A belt tensioner is damped by a sprung steel band that grips a fixed aluminium drum, and this part is the rubbing layer between them. The drum is 31 mm in diameter, with a 0.5 mm chamfer at its top edge, 53 mm above the engine face. On the drum, the band is 34 mm inside, wraps 305° and starts at 33 mm height; free, it is rolled tighter, to 32 mm inside and 323°. It has six holes of 4.5 mm, centred at 39 mm; on the drum they lie 25° apart, the first 99° from the band's hooked end. The layer must go into the band before the band is spread over the drum, and must then stay with it. It sees swings of a degree or so at engine frequency, about 0.8 MPa and up to 120 °C. The maker wants a simple two-plate mould for the 150,000 needed each year.

Because band and liner are fitted as a pair, I make the liner an open ring of 301° that clips in. Squeezed, it slides into the band, and six 4.1 mm studs spring out into the holes. They stand 0.8 mm proud and need no glue or rivets.

It is injection moulded in PA6, which slides on aluminium at this modest pressure; its wear at 120 °C has to be tested. The mould parts through the middle of the studs, and the back is drafted 0.6° both ways from there, so the studs need no slides.

The bore is drafted too, from 31 mm at the top to 31.4 mm at the bottom. The wall comes out at 1.2 to 1.4 mm, and the upper edge touches first until the pad has bedded in. It stops at 52.5 mm, where the drum's chamfer begins, which gives about 1,590 mm² of rubbing face.

The part in OpenSCAD (millimetres):

```openscad
// Friction pad. An open clip-in liner: squeezed, it slides into the band, and its studs spring out into the holes.

$fn = 96;
eps = 0.01;

DRAFT = 1;
MOULD_DRAFT = 0.6;  // plastic pieces
DRUM_R = 15.5;
DRUM_LEAD = 0.5;
BOSS_Z = 53;
BAND_T = 1.5;
BAND_Z = [33, 59];
BAND_WRAP = 305;
PAD_T = 1.5;
HOOK_R = 6;
HOOK_FLAT = 6;
PLUGS = 6;
PLUG_D = 4.5;
PLUG_ANGLE = -130;
PLUG_PITCH = 25;
PLUG_Z = 39;
STUD_H = 0.8;
STUD_PLAY = 0.4;
BAND_R = DRUM_R + PAD_T;
PAD_TOP = BOSS_Z - DRUM_LEAD;
HOOK_Y = -BAND_T - HOOK_R;  // centre of the hook's bend
HOOK_AT = norm([BAND_R + BAND_T + HOOK_R, HOOK_FLAT]);
HOOK_ANGLE = asin(HOOK_FLAT / HOOK_AT) - asin(HOOK_Y / HOOK_AT);

low = BAND_Z[0];
root = BAND_R - 0.5;
tip = BAND_R + STUD_H;
height = PAD_TOP - low;
mouth = DRUM_R + height * tan(MOULD_DRAFT);

function polar(radius, angle) = radius * [cos(angle), sin(angle)];

// The pad's outer face from its lower edge up; it is drafted both ways from the studs.
function pad_back() =
    [for (z = [low, PLUG_Z, PAD_TOP]) [BAND_R - abs(z - PLUG_Z) * tan(MOULD_DRAFT), z]];

// An outline in (radius, z), revolved about z.
module turned(corners) {
    rotate_extrude() polygon(corners);
}

// The pad's studs. They lie close together, so that they also meet the holes of the free band, which is rolled tighter.
module plugs(d) {
    length = 2.1 * BAND_T;
    for (i = [0 : PLUGS - 1])
        rotate([0, 0, PLUG_ANGLE - i * PLUG_PITCH])
            translate([BAND_R - length / 2, 0, PLUG_Z])
                rotate([0, 90, 0])
                    cylinder(d = d, h = length);
}

module gap_outline() {
    polygon([
        [0, 0],
        polar(30, -HOOK_ANGLE - 2),
        polar(30, 2 - HOOK_ANGLE - BAND_WRAP)
    ]);
}

// The gap narrows upwards and has its true size at the pad's top
module gap() {
    hull() {
        translate([0, 0, low - eps])
            linear_extrude(eps)
                offset(delta = height * tan(DRAFT))
                    gap_outline();
        translate([0, 0, PAD_TOP])
            linear_extrude(eps)
                gap_outline();
    }
}

module studs() {
    intersection() {
        plugs(PLUG_D - STUD_PLAY);
        turned([
            [root, PLUG_Z - 3],
            [tip - 0.1, PLUG_Z - 3],
            [tip, PLUG_Z],
            [tip - 0.1, PLUG_Z + 3],
            [root, PLUG_Z + 3]
        ]);
    }
}

union() {
    difference() {
        turned(concat([[DRUM_R, PAD_TOP], [mouth, low]], pad_back()));
        gap();
    }
    studs();
}
```
